This spring shuts the jaws of a small clip. It sits round a 2 mm rivet, the datum, between ears 5.3 mm apart, and the inside of each jaw's back lies 3.6 mm from the rivet's axis. With the jaws shut, the two backs spread apart toward the rear, at 14.5° to each other. Its two ends push the jaws apart behind the rivet, where there is 16 mm of room lengthwise. Shut, the nose, 22 mm ahead of the rivet, must grip with at least 3 N. The jaws open by 29.4°, and a thumb pushing 12.5 mm behind the rivet must manage that with no more than 20 N. In between, the torque should rise evenly. Clips sit near hot solder joints but are not heated for long. Supply 200,000 a year.

The limits are torques: at least 3 × 22 = 66 N mm shut and at most 20 × 12.5 = 250 N mm open. A torsion coil on the rivet fits between them.

I choose 1.1 mm spring steel wire, coiled to a mean diameter of 6 mm with about 3.5 turns and 9 mm legs. Counting the legs as 0.3 of a turn, the rate is 206,000 × 1.1⁴ / (64 × 6 × 3.8) = 207 N mm a radian, or 3.6 N mm a degree. Wound 23° when shut, it gives 83 N mm and 3.8 N at the nose. Open, it gives 189 N mm and needs 15 N from the thumb.

The coil is 7.1 mm across and 5.0 mm wide, so it just fits between the backs and the ears. The price is stress: about 1,680 MPa at the inside of the coil when fully open. That is close to what such wire springs back from, so set after many openings is to be tested.

The model, in CadQuery:

```python
"""Clip spring, drawn as it sits in the shut clip, with its legs 15.6 degrees apart.

It is to be wound with them 38.6 degrees apart when free, which gives the 23 degrees of preload.
"""

from math import asin, atan2, degrees, hypot
import cadquery as cq

JAW_T = 0.46
JAW_SLOPE = 7.25
PIVOT_H = 4.1
WIRE_D = 1.1
COIL_D = 6
COIL_PITCH = 1.12
COILS = 3.5
LEG_L = 9
LEG_SPREAD = JAW_SLOPE + degrees(asin((PIVOT_H - JAW_T - WIRE_D / 2) / hypot(LEG_L, COIL_D / 2)) - atan2(COIL_D / 2, LEG_L))


def leg_tip(side):
    """Where a spring leg ends, with the coil along z and the legs toward -x."""
    turns = COILS - LEG_SPREAD / 180
    turn = cq.Location((0, 0, 0), (0, 0, 1), -side * LEG_SPREAD)
    tip = cq.Location((-LEG_L, side * COIL_D / 2, side * turns * COIL_PITCH / 2))
    return cq.Vector(*(turn * tip).toTuple()[0])


height = 2 * leg_tip(1).z
coil = cq.Wire.makeHelix(COIL_PITCH, height, COIL_D / 2).moved(
    cq.Location((0, 0, -height / 2), (0, 0, 1), LEG_SPREAD - 90)
)
spring = (
    cq.Workplane(cq.Plane(coil.positionAt(0), normal=coil.tangentAt(0)))
    .circle(WIRE_D / 2)
    .sweep(coil, isFrenet=True)
)
for end, side in ((0, -1), (1, 1)):
    leg = leg_tip(side) - coil.positionAt(end)
    spring = spring.union(
        cq.Workplane(cq.Plane(leg_tip(side), normal=leg * -1))
        .circle(WIRE_D / 2 - 0.01)
        .extrude(LEG_L + 0.1)
    )

result = spring
```
